The receiver in a toy quadcopter works at 2.4 GHz and has to hear its handset at 40 m from any side. Design its aerial.

It solders into a 0.8 mm hole in a circuit board 0.8 mm thick. Above the board's top face there are 14 mm of free height under a plastic cover. Toward the tail the space is clear for 25 mm, but only above 10 mm; lower down stand plugs and a screw tower. The aerial must hold its own shape through knocks and vibration, with no clip or support. We use 200,000 a year and want it to cost next to nothing.

A quarter wave at 2.44 GHz is 300 / 2.44 / 4 = 30.7 mm, too tall to stand upright in 14 mm. So the wire rises and then runs back toward the tail, with one bend of 2 mm radius. Its length along the centre line is 30.6 mm. The lowest 1.3 mm of that lies in and under the board; the 29.3 mm above it is 95% of a quarter wave, which is about where a thin wire resonates. The upright and the level part also point in different directions, which helps when the aircraft turns.

Hard-drawn copper-clad steel wire of 0.6 mm carries its own weight and passes the 0.8 mm hole with 0.1 mm all round for solder. Tin plating keeps it solderable. The foot stands 0.5 mm through the board for the joint.

Soft copper would not stand the knocks. In a fall of 1 m that is stopped in 3 mm, the wire bears some 330 times its weight. In copper, the 0.074 g above the board, with its centre 9.4 mm up, would then load the foot with 2.3 N mm, or 107 MPa, and soft copper yields at about 60: the aerial would bend. The copper-clad steel weighs 0.068 g there, which makes 2.1 N mm or 98 MPa, and it yields at over 500. At 2.4 GHz the current keeps to the tin and the copper under it anyway, and doesn't reach the steel.

The level run lies about 11.7 mm above the board: over the plugs and tower, and below the cover. One bend on a wire former is the whole job, so it costs little. The former overbends the hard wire slightly, as it springs back. The reach has to be tested in the finished aircraft.

The model, in build123d:

```python
"""Antenna, of hard-drawn copper-clad steel wire, tinned. z = 0 is the wire's lower end, 0.5 below the board's underside and 1.3 below its top face; the tail lies toward +y."""

from functools import cache
from build123d import *

ANTENNA_D, ANTENNA_RISE, ANTENNA_BEND, ANTENNA_RUN = 0.6, 11, 2, 16.5  # a quarter wave at 2.4 GHz


@cache
def make_antenna():
    top = ANTENNA_RISE + ANTENNA_BEND
    with BuildPart() as antenna:
        with BuildLine(Plane.YZ) as path:
            FilletPolyline((0, 0), (0, top), (ANTENNA_BEND + ANTENNA_RUN, top), radius=ANTENNA_BEND)
        with BuildSketch():
            Circle(ANTENNA_D / 2)
        sweep(path=path.wire())
    return antenna.part


result = make_antenna()
```
